The shaft of a small brushed motor carries the whole armature and, behind it, an encoder wheel. Distances are measured rearward from the mounting face.

1. Output: plain, 8 h6, 30 mm in front of the face.
2. Bearings 8 x 22 x 7 mm at 2.8 to 9.8 and 138.5 to 145.5 mm, each held on its inner side by an 8 mm circlip (groove 7.6 x 0.9 mm).
3. Laminated core, 8.5 mm bore, 28.5 to 103.5 mm, pressed on from the front against a stop. A plastic insulator slides on against each end of it: 10.2 mm bore behind, back to 120.7 mm, and 8.78 mm bore in front, up to 14.5 mm.
4. Commutator, 8 mm bore in brittle phenolic, 121 to 137.3 mm, pressed on from the rear against a stop.
5. Encoder hub, 6 mm bore, stopping at 151.5 mm, with an M3 set screw at 155 mm. Nothing may pass 163 mm.
6. Loads: 75 N sideways 20 mm in front of the face, 2.9 N·m peak, 3400 r/min.

20,000 a year.

Two parts pressed on from opposite ends need a stop between them, so the largest diameter is in the middle. This middle, 10 mm in diameter and 17.5 mm long, stops the commutator on one end and the core on the other. That lets me turn the shaft from 10 mm C45 bar.

Both press seats are knurled, then ground. The core's is 8.58 mm, so its crests bed into the sheets. The commutator's is only 8.03 mm, to spare the phenolic. Bearing journals are 8.005 mm. Grinding these seats between centres keeps them in line.

The rear stub is 5.98 mm across and 10 mm long. Its shoulder stops the hub, and a flat 2.5 mm from the axis takes the set screw.

The front circlip groove is the weakest loaded section: 1.92 N·m of bending gives 45 MPa and the peak torque 34 MPa, together 73 MPa before the notch effect. C45 carries that easily.

The model, in build123d:

```python
"""Shaft. Ground between centres: 8 h6 at the output, k5 at the bearings, and over the knurls of both seats. Origin: centre of its rear end, 161.5 behind the mounting face; z points to the output. The constants in _Z count from the motor's back, 4.5 further behind."""

from math import radians, tan
from build123d import *

LENGTH = 196
ENCODER_H = 18.5
BELL_H = 22.5
TUBE_L = 120.5
RIM_H = 4.5
BELL_Z = ENCODER_H  # back of the rear bell
TUBE_Z = BELL_Z + BELL_H
FACE_Z = TUBE_Z + TUBE_L + RIM_H  # mounting face
BRUSH_Z = BELL_Z + 15
LEAD_IN = 0.5
EDGE = 0.3
SHAFT_D = 8
JOURNAL_D = SHAFT_D + 0.005  # k5
BEARING_W = 7
POCKET_FLOOR = 2  # from the outer face of either end plate
END_FLOAT = 0.3
SHIM_T = 0.5
CIRCLIP_T, GROOVE_D, GROOVE_W = 0.8, 7.6, 0.9  # DIN 471
REAR_BEARING_Z = BELL_Z + POCKET_FLOOR
SHIM_Z = FACE_Z - POCKET_FLOOR - END_FLOAT - SHIM_T
FRONT_BEARING_Z = SHIM_Z - BEARING_W
REAR_CIRCLIP_Z = REAR_BEARING_Z + BEARING_W
FRONT_CIRCLIP_Z = FRONT_BEARING_Z - CIRCLIP_T
SHEET_T = 0.5
PACKETS, PACKET_SHEETS = 5, 30  # the die skews and interlocks the sheets, and stacks each packet to its height within 0.25
SHEETS = PACKETS * PACKET_SHEETS
CORE_L = SHEETS * SHEET_T
CORE_Z = 62.5
CORE_BORE = 8.5
CORE_SEAT_D = CORE_BORE + 0.08  # knurled, then ground to this size: the crests stand over the widest punched bore, and bed into the sheets
CORE_SEAT_L = CORE_L + 2.5  # the rest takes a longer stack, and centres the front insulator
COMM_L = 14
COMM_Z = BRUSH_Z - 4  # the bars end 2 above the rear bearing and the bell's hub
COMM_BOSS_H = 1.5
COMM_SEAT_D = SHAFT_D + 0.03  # knurled, then ground to this size: 26 MPa round the phenolic hub's bore, which cracks at 45
COMM_SEAT_Z = COMM_Z
SHOULDER_D, SHOULDER_Z = 10, COMM_Z + COMM_L + COMM_BOSS_H  # the shaft's middle: the commutator stops on one end of it, the core on the other
SHOULDER_EDGE, CORE_LEAD = 0.2, 1  # lead-ins for the rear insulator and the core
SHAFT_Z = 4.5  # rear end of the shaft
STUB_D, STUB_L, STUB_FLAT = 5.98, 10, 2.5
END_CHAMFER, CENTRE_D, CENTRE_MOUTH, CENTRE_DEPTH = 0.6, 1.25, 2.8, 3
SET_SCREW_D = 3
SET_SCREW_Z = 11


def slope(angle):
    return tan(radians(angle))


def profile(*points):
    """A half section of (radius, z) points, to be revolved about Z; a third number rounds that corner."""
    with BuildSketch(Plane.XZ) as half:
        Polygon(*[p[:2] for p in points], align=None)
        for p in points:
            if len(p) == 3:
                fillet(half.vertices().sort_by_distance((p[0], p[1], 0))[0], p[2])
    return half.sketch


def shaft_centre(end, way):
    """A centre hole, from its mouth to its point, in the end at that z."""
    r = CENTRE_D / 2
    return [(CENTRE_MOUTH / 2, end), (r, end + way * (CENTRE_MOUTH / 2 - r) / slope(30)), (r, end + way * CENTRE_DEPTH), (0, end + way * (CENTRE_DEPTH + r / slope(59)))]


SHAFT_GROOVES = (REAR_CIRCLIP_Z + CIRCLIP_T - GROOVE_W - SHAFT_Z, FRONT_CIRCLIP_Z - SHAFT_Z)
STUB_FLAT_L = SET_SCREW_Z + SET_SCREW_D - SHAFT_Z - LEAD_IN

r, stub, seat, middle, tip = SHAFT_D / 2, STUB_D / 2, CORE_SEAT_D / 2, SHOULDER_D / 2, LENGTH - SHAFT_Z
journal, knurl = JOURNAL_D / 2, COMM_SEAT_D / 2
comm, stop, core, output = COMM_SEAT_Z - SHAFT_Z, SHOULDER_Z - SHAFT_Z, CORE_Z - SHAFT_Z, SHIM_Z - SHAFT_Z
with BuildPart() as shaft:
    revolve(profile(
        *reversed(shaft_centre(0, 1)), (stub - EDGE, 0), (stub, EDGE), (stub, STUB_L), (r - EDGE, STUB_L), (journal, STUB_L + EDGE),
        (journal, comm - LEAD_IN), (knurl, comm), (knurl, stop), (middle - SHOULDER_EDGE, stop), (middle, stop + SHOULDER_EDGE), (middle, core),
        (seat, core), (seat, core + CORE_SEAT_L), (journal, core + CORE_SEAT_L + CORE_LEAD), (journal, output), (r, output + LEAD_IN),
        (r, tip - END_CHAMFER), (r - END_CHAMFER, tip), *shaft_centre(tip, -1)), Axis.Z)
    for z in SHAFT_GROOVES:
        revolve(profile((GROOVE_D / 2, z), (seat, z), (seat, z + GROOVE_W), (GROOVE_D / 2, z + GROOVE_W)), Axis.Z, mode=Mode.SUBTRACT)
    with Locations((STUB_FLAT, 0, 0)):  # flat for the hub's set screw
        Box(STUB_D, STUB_D, STUB_FLAT_L, align=(Align.MIN, Align.CENTER, Align.MIN), mode=Mode.SUBTRACT)

result = shaft.part
```
